For the lift of a counter scale, design the wheel that turns a cord inside a slotted pillar.

- Axle: a fixed steel dowel, Ø4 mm, through both cheeks of the slot.
- Slot: 6 mm wide, with flat walls. It reaches 14 mm above the axle and 26 mm below.
- Cord: 2.4 mm braided polyester, bent through about 30° under the wheel. Its centre line should run 9 mm from the axle.
- The cord must not climb out or get beside the wheel, even when it goes slack.
- Cord tension up to 37 N, which puts up to 20 N on the axle.
- Motion: about a quarter turn back and forth at each weighing, by hand, with no oiling.
- 300 a year.

The load is small: 20 N over a 4 × 5.6 mm bore is 0.9 MPa. Plain brass on the steel dowel will carry that dry at hand speed, so there is no bush or ball bearing. The wheel is turned from C360 bar, bored 4.03 mm for a free fit, and polished.

It is 5.6 mm wide, which leaves 0.2 mm at each wall. A 2.4 mm cord cannot get into that gap, so the slot itself acts as the cord guard.

The groove is a V with a 1.4 mm radius at the bottom, slightly larger than the cord's own 1.2 mm, so the braid is supported without being pinched. Its floor is about 8 mm from the axle, and the cord's centre therefore runs at about 9 mm. The outside is Ø20, with a 0.4 mm land on each rim so that no sharp edge touches the cord.

The part in FreeCAD (millimetres):

```python
"""Pulley."""

import FreeCAD as App
import Part
from FreeCAD import Vector

SLIP = 0.03
SIDE_PLAY = 0.4  # of the wheel in its slot, both sides together
AXLE_D = 4
SLOT_W = 6
PULLEY_D = 20
PULLEY_W = SLOT_W - SIDE_PLAY
PULLEY = [(0, 0), (PULLEY_D / 2, 0), (PULLEY_D / 2, 0.4), (7.2, PULLEY_W / 2), (PULLEY_D / 2, PULLEY_W - 0.4), (PULLEY_D / 2, PULLEY_W), (0, PULLEY_W)]
GROOVE_R = 1.4

profile = Part.makePolygon([Vector(x, 0, z) for x, z in PULLEY + PULLEY[:1]])
pulley = Part.Face(profile).revolve(Vector(0, 0, 0), Vector(0, 0, 1), 360)

# bottom of the groove
circles = [e for e in pulley.Edges if isinstance(e.Curve, Part.Circle)]
groove = min(circles, key=lambda e: e.Curve.Radius)
pulley = pulley.makeFillet(GROOVE_R, [groove])

pulley = pulley.cut(Part.makeCylinder((AXLE_D + SLIP) / 2, PULLEY_W))

result = pulley
Part.show(result)
```
